- Lower half of a small gearbox that drives a robot vacuum; it carries a motor and two upright steel shafts in grease.
- Datum: main shaft's axis, z from the floor, mm.
- Chassis: flat roof at z 34.5 with a 9.1 bore on the datum; screw bosses at (−15.8, −1), (16.5, 0), (4, −33.5), tops z 41.8.
- Swivel: its 9.0 journal turns in the same chassis bore, up to z 33.4.
- Main shaft 4.5 diameter; its gear, 18.7 across, has its underside at z 37.5.
- Lay shaft 2.0 diameter at (6, −10.4), lower end z 35.4; its gear, at most 11 across, also starts at z 37.5.
- Motor along x at y −17.9, z 43.4: can 20.1 × 15.1 × 25 from x 14.5, nose 6.15 × 1.7, end cap 10 × 2.3. Worm on its shaft: 6.0 across, from x 2.3 to 12.3.
- Cover: joins at z 43.4; 2.6 screws at (−15, −16), (30, −3.6), (30, −32.2); locating pin 2.0 at (−6, −23.5).
- Stalled, the worm thrusts about 8 N along x.
- 200,000 a year.

Acetal runs well on greased steel, so the moulded base is its own bearing and needs no bushes. The bores are 0.15 mm over the shafts. Raised bosses round them end at z 37.3, 0.2 mm under the gears. The main gear can settle that far onto its boss, a small running face. The lay shaft's bore is blind and carries its end, so its gear stays clear of the boss.

The base parts from the cover at the motor's axis, so motor and worm are simply laid in. A partition with half-round notches holds the nose, another notch holds the end cap, and the can has 0.1 mm of play at each side. This takes the worm's 8 N without motor screws.

Walls are 1.5 mm and the floor 1.3 mm. A 9 mm spigot, 0.8 deep, centres the box in the chassis bore. Three ears, 1.6 thick, rest on the chassis bosses. Three bosses with 2.1 mm pilots take the cover's screws.

CAD program (CadQuery, mm):

```python
"""Gearbox base."""

from math import cos, radians, sin, sqrt, tan
import cadquery as cq

THIN = 1.5
DRAFT = 0.6
BOSS_D = 5.4
PILOT_D = 2.1
CLEAR_D = 2.9
LEAD_IN = 0.25  # chamfer at the mouth of a bore
ROOF = 34.5
SHAFT_D = 3.5
STEP_UP = 1.0
JOURNAL_D = 9.0
MODULE = 0.5
WHEEL_TEETH = 20
PINION_TEETH = 12
MAIN_TEETH = 36
PULLEY_TEETH = 24
WORM_PITCH_D = 5.0
LAY_D = 2.0
LAY_X = MODULE * PULLEY_TEETH / 2
LAY_Y = -sqrt((MODULE * (PINION_TEETH + MAIN_TEETH) / 2) ** 2 - LAY_X**2)
WORM_Y = LAY_Y - (MODULE * WHEEL_TEETH + WORM_PITCH_D) / 2
MOTOR_D = 20.1
MOTOR_FLAT = 15.1
MOTOR_L = 25.0
MOTOR_X = 14.5
NOSE_D = 6.15
NOSE_L = 1.7
END_CAP_D = 10.0
MOTOR_PLAY = 0.1
BOX_SKIN = 1.3
BOX_FLOOR = ROOF + BOX_SKIN
SPLIT_Z = BOX_FLOOR + (MOTOR_FLAT + MOTOR_PLAY) / 2
GEAR_Z = BOX_FLOOR + 1.7
BOX_SCREWS = [(-15.0, -16.0), (30.0, -3.6), (30.0, -32.2)]
BOX_EARS = [(-15.8, -1.0), (16.5, 0.0), (4.0, -33.5)]
BOX_DOWEL, EAR_T = (-6.0, -23.5), 1.6
BELT_Z = 53.6
PULLEY_W = 3.6
PULLEY_TOP = BELT_Z + PULLEY_W / 2
LAY_SHAFT_Z = (35.4, PULLEY_TOP)


def lean(height, angle=DRAFT):
    """How far a drafted wall draws in over its height."""
    return height * tan(radians(angle))


def polar(r, angle, x=0.0, y=0.0):
    return x + r * cos(radians(angle)), y + r * sin(radians(angle))


def span(x0, x1, y0, y1, z0, z1, r=0.0):
    """A drafted block, with round corners if r is given."""
    sketch = cq.Sketch().rect(abs(x1 - x0), abs(y1 - y0))
    if r:
        sketch = sketch.vertices().fillet(r)
    return (
        cq.Workplane("XY", origin=((x0 + x1) / 2, (y0 + y1) / 2, z0))
        .placeSketch(sketch)
        .extrude(z1 - z0, taper=DRAFT)
    )


def boss(d, z0, z1, at=((0, 0),), angle=DRAFT):
    """Round bosses of diameter d at z0, drawn in toward z1."""
    return (
        cq.Workplane("XY", origin=(0, 0, z0))
        .pushPoints(at)
        .circle(d / 2)
        .extrude(z1 - z0, taper=angle)
    )


def hole(d, z0, z1, at=((0, 0),), angle=0.0):
    return boss(d, z0, z1, at, angle)


def pilot(z0, z1, at=((0, 0),), d=PILOT_D):
    """Cored holes for tapping screws, of diameter d half way down."""
    return hole(d + lean(abs(z1 - z0)), z0, z1, at, DRAFT)


def lead_in(d, z, way, size=LEAD_IN, at=((0, 0),)):
    """Chamfers the mouth at z of a bore that runs up (way 1) or down (-1) from it."""
    return hole(d + 2 * size, z, z + way * (size + 0.1), at, 45)


def along_x(d, x0, x1, y, z):
    return cq.Workplane("YZ", origin=(x0, y, z)).circle(d / 2).extrude(x1 - x0)


BOX_END = MOTOR_X + MOTOR_L + 0.1
BOX_SIDE = MOTOR_D / 2 + MOTOR_PLAY


def box_form(z1, grow=0.0):
    """The gearbox's outline, drafted from the split to z1."""
    r = MODULE * MAIN_TEETH / 2 + 1.4
    wheel_r = MODULE * WHEEL_TEETH / 2 + 0.9
    return (
        span(-r - 0.4 - grow, BOX_END + grow, WORM_Y - BOX_SIDE - grow, WORM_Y + BOX_SIDE + grow, SPLIT_Z, z1, 0.6 + grow)
        .union(boss(2 * (r + grow), SPLIT_Z, z1))
        .union(boss(2 * (wheel_r + grow), SPLIT_Z, z1, [(LAY_X, LAY_Y)]))
    )


def motor_seats(body, z0):
    """The partition for the motor's nose and the notches for nose and end cap, in either half."""
    return (
        body.union(span(MOTOR_X - NOSE_L + 0.1, MOTOR_X - 0.2, WORM_Y - BOX_SIDE - 0.5, WORM_Y + BOX_SIDE + 0.5, z0, SPLIT_Z))
        .cut(along_x(NOSE_D + MOTOR_PLAY, MOTOR_X - 3, MOTOR_X + 1, WORM_Y, SPLIT_Z))
        .cut(along_x(END_CAP_D + 2 * MOTOR_PLAY, BOX_END - 1, BOX_END + 3, WORM_Y, SPLIT_Z))
    )


def lugs(places, ways, d, z1, angle=DRAFT):
    """Round-nosed lugs that run from each place into the gearbox's wall."""
    outline = cq.Workplane("XY", origin=(0, 0, SPLIT_Z))
    for (x, y), way in zip(places, ways):
        outline = outline.moveTo(*polar(2.6, way, x, y)).slot2D(2 * 2.6 + d, d, way)
    return outline.extrude(z1 - SPLIT_Z, taper=angle)


def make_gearbox_base():
    lay = [(LAY_X, LAY_Y)]
    base = (
        box_form(ROOF, THIN)
        .union(lugs(BOX_SCREWS, (0, 270, 90), BOSS_D, ROOF))
        .union(lugs(BOX_EARS, (0, 180, 90), BOSS_D + 0.8, SPLIT_Z - EAR_T, 2))
        .cut(box_form(BOX_FLOOR))
    )
    base = motor_seats(base, BOX_FLOOR)
    return (
        base.union(boss(JOURNAL_D, ROOF, ROOF - 0.8, angle=5))
        .union(boss(SHAFT_D + STEP_UP + 3, BOX_FLOOR, GEAR_Z - 0.2))
        .union(boss(LAY_D + 2.6, BOX_FLOOR, GEAR_Z - 0.2, lay))
        .union(boss(4.4, BOX_FLOOR, SPLIT_Z, [BOX_DOWEL]))
        .cut(hole(SHAFT_D + STEP_UP + 0.15, ROOF - 0.8, GEAR_Z))
        .cut(lead_in(SHAFT_D + STEP_UP + 0.15, GEAR_Z - 0.2, -1))
        .cut(hole(LAY_D + 0.15, GEAR_Z, LAY_SHAFT_Z[0], lay))
        .cut(lead_in(LAY_D + 0.15, GEAR_Z - 0.2, -1, at=lay))
        .cut(hole(2.1, SPLIT_Z, BOX_FLOOR, [BOX_DOWEL], DRAFT))
        .cut(pilot(SPLIT_Z, BOX_FLOOR, BOX_SCREWS))
        .cut(hole(CLEAR_D, SPLIT_Z, SPLIT_Z - EAR_T, BOX_EARS))
    )


result = make_gearbox_base()
```
